In a small solenoid gas valve, this part closes the top of a thin non-magnetic sleeve and attracts the plunger inside. Taking the sleeve's top end as zero, the sleeve is 8 mm outside and 7 mm in bore, and the 6.9 mm plunger must stop at −3 mm; a 2.8 mm return spring bears there with up to 3.7 N. A coil with an 8.3 mm bore slides on from above. Its steel cap has an 8.1 mm bore from 10.5 to 17.5 mm, and an M3 screw points at the axis at 14.5 mm to keep the coil on. The joint to the sleeve must hold vacuum, with no crevice that traps gas. Production is 4,000 a year.

The core carries the coil's flux and touches dry gas, so it is 430 stainless, turned and passivated.

A shoulder rests on the sleeve's end, where a laser weld seals it. The locating spigot is 6.97 mm in the 7 mm bore, but only 0.5 mm long: the weld melts all of it, so no crevice is left. Below it the pole narrows to 6.7 mm, 0.15 mm clear all round, and ends flat at −3 mm as stop and spring seat.

Above the weld the core is 8 mm, flush with the sleeve, so the coil slides over both. A waist of 7 mm diameter and 3.2 mm length takes the M3 screw's end and stops the coil from lifting off. At 17 mm tall, the core stays 0.5 mm short of the end of the cap's bore.

The model, in CadQuery:

```python
"""Fixed core."""

import cadquery as cq

UNDERCUT = 1
BREAK = 0.3
SLEEVE_D = 8
SLEEVE_TOP = 19
CORE_H, CORE_SPIGOT_D, WELD_LAP, POLE_D, POLE_L = 17, 6.97, 0.5, 6.7, 3
SCREW_Z = 33.5
WAIST_D = 7
WAIST_L = 3.2


def thread(d, start, end, under=UNDERCUT):
    """Outline of a male thread, chamfered to its root at both ends."""
    return [(d - under, start), (d, start + under / 2), (d, end - under / 2), (d - under, end)]


def collar(d, start, end, edge=BREAK):
    """Outline of a plain diameter with both edges broken."""
    return thread(d, start, end, 2 * edge)


WAIST_Z = SCREW_Z - SLEEVE_TOP - WAIST_L / 2
CORE_LINE = [(POLE_D, -POLE_L), (POLE_D, -WELD_LAP - BREAK), (CORE_SPIGOT_D, -WELD_LAP), (CORE_SPIGOT_D, 0), (SLEEVE_D, 0), (SLEEVE_D, WAIST_Z),
             (WAIST_D, WAIST_Z), (WAIST_D, WAIST_Z + WAIST_L), (SLEEVE_D, WAIST_Z + WAIST_L), *collar(SLEEVE_D, 0, CORE_H)[2:]]


def section(line):
    """The half section between an outline and the z axis."""
    points = [(0, line[0][1]), *[(d / 2, z) for d, z in line], (0, line[-1][1])]
    return cq.Workplane("XZ").polyline(points).close()


core = section(CORE_LINE).revolve(360, (0, 0, 0), (0, 1, 0))

result = core
```
